Please design the corner leg of a floor stand for a robot arm. It stands on a foot plate and carries a top plate 800 mm above it, which is screwed to the rails and not to the leg. The foot plate has four countersunk M8 holes on a 40 mm square, centred on the leg.

Horizontal rails, 80 mm square, butt against two adjacent faces. Their centres are 40, 400 and 760 mm above the leg's lower end. Each rail end is held by two M8 button-head screws, 20 mm either side of the leg's centreline. Their heights are 60, 420 and 740 mm on one face, and 20, 380 and 780 mm on the other. A 5 mm hex key must reach them.

Users will clamp trays to the leg with M6 T-nuts for 8 mm slots on a 40 mm pitch. Allow 2.5 kN along the leg and 0.6 kN sideways. Indoor use, some splashes. We need 1,200 a year.

The T-nuts decide the section: 80 × 80 slotted profile in 6063-T6, with two slots on each face at 40 mm pitch. It matches the rails' width and has about 2,000 mm² of metal, so 2.5 kN makes only about 1.2 MPa.

The same slots hold the rails. The button heads sit behind the 4.5 mm slot lips, so no brackets are needed. To tighten them, twelve 7 mm holes run in from the two outer faces and break into the slots opposite. A 5 mm hex key is 5.8 mm across its corners, so it passes. The two faces' holes are 40 mm apart in height at each level and don't cross.

The profile's four core holes already lie on the foot's 40 mm square. I tap them M8, 17 mm deep, at the lower end only, since nothing screws into the top.

The post is sawn to 800 mm, drilled and tapped in a jig, and anodised against splashes.

CAD program (CadQuery, mm):

```python
"""Post."""

import math
import cadquery as cq

SIDES = (1, -1)
PLATE_T = 20
POST_L = 800
PROFILE = 80
STAND_H = POST_L + 2 * PLATE_T
TAP_D, TAP_DRILL, TAP_DEPTH = 8, 6.8, 17

SLOT_PITCH, SLOT_W, SLOT_LIP, SLOT_INSIDE, SLOT_DEPTH, PROFILE_R = 40, 8.2, 4.5, 20, 12.25, 3  # series 40, slot 8
RAIL_Z = (PLATE_T + PROFILE / 2, STAND_H / 2, STAND_H - PLATE_T - PROFILE / 2)
RAIL_CORE = (1, 1, -1)  # level by level, the screws on the post's -X face sit above (1) or below (-1) the rail's centre; those on its -Y face the other way round
ACCESS_D = 7


def quarter(points):
    """The points, repeated in each quarter turn about Z."""
    turned = []
    for _ in range(4):
        turned += points
        points = [(-y, x) for x, y in points]
    return turned


def profile_outlines():
    """The 80 x 80 profile, with eight slots: its outline, and its middle void."""
    face = PROFILE / 2
    slot = [(face, SLOT_W / 2), (face - SLOT_LIP, SLOT_W / 2), (face - SLOT_LIP, SLOT_INSIDE / 2), (face - SLOT_LIP - 2.5, SLOT_INSIDE / 2), (face - SLOT_DEPTH, 4.75)]
    slots = [(a, side * SLOT_PITCH / 2 + flank * b) for side in (-1, 1) for flank in (-1, 1) for a, b in slot[::-flank]]
    corner = [(face - PROFILE_R * (1 - math.cos(math.radians(a))), face - PROFILE_R * (1 - math.sin(math.radians(a)))) for a in (0, 22.5, 45, 67.5, 90)]
    middle = [(25.5, -13.5), (32, -7), (face - 3, -7), (face - 3, 7), (32, 7), (25.5, 13.5), (13.5, 13.5)]
    return quarter(slots + corner), quarter(middle)


def access_holes(plane, end):
    """The screwdriver holes, which run from slot to slot right across the post."""
    points = [(side * SLOT_PITCH / 2, z - PLATE_T + end * core * SLOT_PITCH / 2) for z, core in zip(RAIL_Z, RAIL_CORE) for side in SIDES]
    return cq.Workplane(plane).pushPoints(points).circle(ACCESS_D / 2).extrude(PROFILE / 2, both=True)


outline, middle = profile_outlines()

post = (
    cq.Workplane("XY")
    .polyline(outline).close()
    .polyline(middle).close()
    .extrude(POST_L)
)

# corner pockets and screw cores, along the whole length
pockets = cq.Workplane("XY").rarray(70, 70, 2, 2).rect(4, 4).extrude(POST_L)
cores = cq.Workplane("XY").rarray(SLOT_PITCH, SLOT_PITCH, 2, 2).circle(TAP_DRILL / 2).extrude(POST_L)

# M8 threads in the lower end
taps = cq.Workplane("XY").rarray(SLOT_PITCH, SLOT_PITCH, 2, 2).circle(TAP_D / 2).extrude(TAP_DEPTH)

result = (
    post.cut(pockets)
    .cut(cores)
    .cut(taps)
    .cut(access_holes("YZ", 1))
    .cut(access_holes("XZ", -1))
)
```
